A belt-driven generator on a mower deck has to move to tension its belt. This plate carries it on the deck.

Datum: generator axis at mid travel, deck's top face; y points away from the engine.

- Generator, 4.6 kg: two M8 × 16 bolts at x = ±78 mm, through ears 8 mm thick; a 41.8 mm boss reaches 10 mm down through the plate.
- Deck: four M8 bolts at x = ±105, y = ±45 clamp the plate.
- Travel: ±12 mm along y.
- A draw bolt pulls the plate outward. Its nut block, 32 mm wide and 8 mm thick, is welded on top with its outer face at y = 100. The bolt's fixed lug starts at y = 118.
- Belt pull about 350 N toward the engine, 40 mm below the plate's top.
- Engine vibration, heat, dust.
- 400 needed yearly.

Thickness is settled by the generator's bolts: they thread straight into the plate. Of its 10 mm they use 16 − 8 = 8 mm, one diameter, which is enough for M8 in S235 here; the other 2 mm keep their tips off the deck. The 10 mm also match the depth of the boss.

The plate is 240 × 150 mm. Four slots, 9 mm wide and 24 mm between end centres, give the ±12 mm of travel, and 10 mm or more of steel remains round them. A 42 mm hole centres the boss.

A tongue 44 mm wide reaches out to y = 106. That leaves 6 mm of plate round the sides and front of the nut block for its welds. The tongue meets the fixed lug just as the slots run out, so the full travel can be used, provided that the lug is welded to the deck only on its far side and its ends: a bead on the near side would stop the tongue short.

Outline, slots and holes are laser cut in one go, and only two holes are tapped. The draw bolt sets the tension; the clamped deck bolts then hold the belt's pull.

CAD program (build123d, mm):

```python
"""Generator slide. The draw bolt pulls it by its tongue along the slots, to set the belt's tension."""

from build123d import *

CLEAR = {3: 3.4, 4: 4.5, 5: 5.5, 6: 6.6, 8: 9, 10: 11, 12: 13}
SIDES = (1, -1)  # signs of x and y
GENERATOR_EARS = 156
SLIDE = (240, 150)
SLIDE_T = 10
SLIDE_RUN = 24
SLIDE_BOLTS = [(105 * a, 45 * b) for a in SIDES for b in SIDES]
NUT_PAD = 32
TONGUE_Y = 100

with BuildPart() as slide:
    with BuildSketch():
        RectangleRounded(*SLIDE, 12)
        RectangleRounded(NUT_PAD + 12, TONGUE_Y + 6, 5, align=(Align.CENTER, Align.MIN))
        Circle(21, mode=Mode.SUBTRACT)
        with Locations(*SLIDE_BOLTS):
            SlotCenterToCenter(SLIDE_RUN, CLEAR[8], rotation=90, mode=Mode.SUBTRACT)
        with GridLocations(GENERATOR_EARS, 1, 2, 1):
            Circle(4, mode=Mode.SUBTRACT)
    extrude(amount=SLIDE_T)

result = slide.part
```
